We need the left upright girder between a serving robot's floor plate and its top plate. Datum: floor, midway between the drive wheels; x forward, y left, z up.

- Floor plate top z 102: M5 at y 74, x −235, −165, ±103, −30, 45, 160, 225.
- Top plate underside z 349.5: M5 at y 74, x ±70, ±195.
- Arch legs against the face y 64: M6 at x ±248, z 268 and 320. The front leg presses down with 134 N.
- A lidar scans from z 193 to 239, everywhere ahead of x 20. Nothing may stand there.
- Damper: M5 at x −8, z 216, up to 400 N vertically.
- Rear panels at x −268.5: M4 at y 74, z 125, 250, 284, 312.
- Slot wall at x 17: M4 at y 74, z 216.
- Electronics tray against y 62: M4 at x −180, −35, 180, z 283.
- Wheel axles move up and down beyond y 85.

Indoor use, 200 a year.

The front arch leg stands over a space that must stay empty, so the girder becomes a C. Its spine lies behind the lidar slot, the upper jaw reaches forward to the leg, and the lower jaw stiffens the floor plate.

I cut it from 2 mm S235 and fold it. The upper jaw's web runs from z 243 to 343.5. At the throat, 134 N × 237 mm = 32 N·m; over 2 × 100.5²/6 = 3,370 mm³ that is 9 MPa, without counting the flange. The throat's inner corners have 8 and 20 mm radii, because the stress turns there.

Flanges fold outward to y 82, 3 mm short of the moving axles. They run along foot and top, with shorter ones at the rear and the slot. They hold press nuts, so plates and panels are screwed on from their own outer sides. The flanges stop short of one another at the corners, which lets each fold freely. Three windows lighten the web. Powder coat protects it.

CAD program (CadQuery, mm):

```python
"""Left bulkhead. A C-shaped girder: its lower jaw stiffens the chassis, its upper jaw carries the column over the lidar slot."""

import cadquery as cq

COVER_T, FRAME_T, PLATE_T = 1.5, 2, 3  # sheet; every inside bend radius is one thickness
CLEAR = {3: 3.4, 4: 4.5, 5: 5.5, 6: 6.6, 8: 8.4}
CLINCH = {3: (4.2, 6.3, 1.5), 4: (5.4, 7.9, 2), 5: (6.4, 8.7, 2), 6: (8.7, 11, 4)}  # hole, body, height
HALF_L = 270
CHASSIS_Z = 99
CHASSIS_TOP = CHASSIS_Z + PLATE_T
SLOT_X = 20
SLOT_Z1 = 239
BELT_Z1 = 349.5
SLOT_SCREW_Z = 216
BELLY_SCREW_X = 103
ARCH_R = 82
BEND_X = HALF_L - ARCH_R
PIVOT_Z = 126
DAMPER_X = -8
DAMPER_L = 90
WEB_Y, RAIL_Y, RAIL_EDGE = 62, 74, 82  # bulkhead: inner face, screw line and edge of its flanges
WEB_OUT = WEB_Y + FRAME_T
WEB_END, JAW_Z, THROAT_X = 258, 140, SLOT_X - 2 * COVER_T
FOOT_SCREWS, TOP_SCREWS = (-235, -165, -30, 45, 160, 225), (-195, -70, 70, 195)
TUBE = 20
HOOP_R = 60
HOOP_BOLTS = (268, 320)
HOOP_X = BEND_X + HOOP_R
RACK_SCREWS = (-180, -35, 180)
RACK_SCREW_Z = 283
HATCH_SCREWS = (125, 250)
PANEL_SCREWS = (284, 312)
HATCH_IN = COVER_T - HALF_L
SIDES = (1, -1)


def level(z):
    return cq.Workplane("XY", origin=(0, 0, z))


def across(x):
    """The plane at x; its coordinates are y and z."""
    return cq.Workplane("YZ", origin=(x, 0, 0))


def along(y):
    """The plane at y; its coordinates are x and z, and it faces -Y."""
    return cq.Workplane("XZ", origin=(0, y, 0))


def outline(corners):
    """The flat web; a corner's third number is its radius."""
    plate = along(WEB_OUT).polyline([c[:2] for c in corners]).close().extrude(FRAME_T)
    for x, z, *radius in corners:
        if radius:
            edge = cq.selectors.NearestToPointSelector((x, WEB_Y + FRAME_T / 2, z))
            plate = plate.edges(edge).fillet(radius[0])
    return plate


def folded(corner, normal, length):
    """A flange along +Y, bent from a strip of the web; corner is the sharp outer corner of the bend."""
    t, flange, strip = FRAME_T, RAIL_EDGE - WEB_Y, zone + 2
    return (
        cq.Workplane(cq.Plane(origin=corner, xDir=(0, 1, 0), normal=normal))
        .moveTo(flange, 0)
        .lineTo(2 * t, 0)
        .tangentArcPoint((0, 2 * t), relative=False)
        .lineTo(0, strip)
        .lineTo(t, strip)
        .lineTo(t, 2 * t)
        .tangentArcPoint((2 * t, t), relative=False)
        .lineTo(flange, t)
        .close()
        .extrude(length)
    )


def holes(plane, spots, d, depth=4):
    """Holes that reach depth to both sides of the plane."""
    return plane.pushPoints(spots).circle(d / 2).extrude(depth, both=True)


def windows(plane, spots, length, width, radius, depth=4):
    return plane.pushPoints(spots).rect(length, width).extrude(depth, both=True).edges("|Y").fillet(radius)


DAMPER_HEAD = (DAMPER_X, PIVOT_Z + DAMPER_L)
FOOT_HOLES = (*FOOT_SCREWS, -BELLY_SCREW_X, BELLY_SCREW_X)
LEG_BOLTS = [(s * HOOP_X, z) for s in SIDES for z in HOOP_BOLTS]

zone = 2 * FRAME_T + 2
low, high, rear, throat = CHASSIS_TOP + zone, BELT_Z1 - zone, HATCH_IN + zone, THROAT_X - zone
hatch_low, hatch_high, jaw = HATCH_SCREWS[0] - 17, PANEL_SCREWS[1] + 10, SLOT_Z1 + 4
web = along(WEB_OUT)

bulkhead = (
    outline([(rear, low), (238, low), (238, JAW_Z - 15, 4), (100, JAW_Z, 20), (throat + 35, JAW_Z, 20), (throat, JAW_Z + 35, 20), (throat, jaw, 8), (WEB_END, jaw, 3),
             (WEB_END, high, 3), (-WEB_END, high, 3), (-WEB_END, hatch_high + 6), (rear, hatch_high)])
    .union(folded((HOOP_X - TUBE, WEB_Y, BELT_Z1), (-1, 0, 0), 2 * (HOOP_X - TUBE)))
    .union(folded((-HOOP_X, WEB_Y, CHASSIS_TOP), (1, 0, 0), HOOP_X + 238))
    .union(folded((HATCH_IN, WEB_Y, hatch_high), (0, 0, -1), hatch_high - hatch_low))
    .union(folded((THROAT_X, WEB_Y, SLOT_SCREW_Z - 15), (0, 0, 1), 30))
    .cut(windows(web, [(-160, 190)], 110, 100, 15))
    .cut(windows(web, [(x, 313) for x in (-150, 150)], 110, 26, 12))
)
for z, xs in ((CHASSIS_TOP, FOOT_HOLES), (BELT_Z1, TOP_SCREWS)):
    bulkhead = bulkhead.cut(holes(level(z), [(x, RAIL_Y) for x in xs], CLINCH[5][0]))
bulkhead = (
    bulkhead
    .cut(holes(across(HATCH_IN), [(RAIL_Y, z) for z in HATCH_SCREWS + PANEL_SCREWS], CLINCH[4][0]))
    .cut(holes(across(THROAT_X), [(RAIL_Y, SLOT_SCREW_Z)], CLINCH[4][0]))
    .cut(holes(web, LEG_BOLTS, CLINCH[6][0]))
    .cut(holes(web, [DAMPER_HEAD], CLINCH[5][0]))
    .cut(holes(web, [(x, RACK_SCREW_Z) for x in RACK_SCREWS], CLEAR[4]))
)

result = bulkhead
```
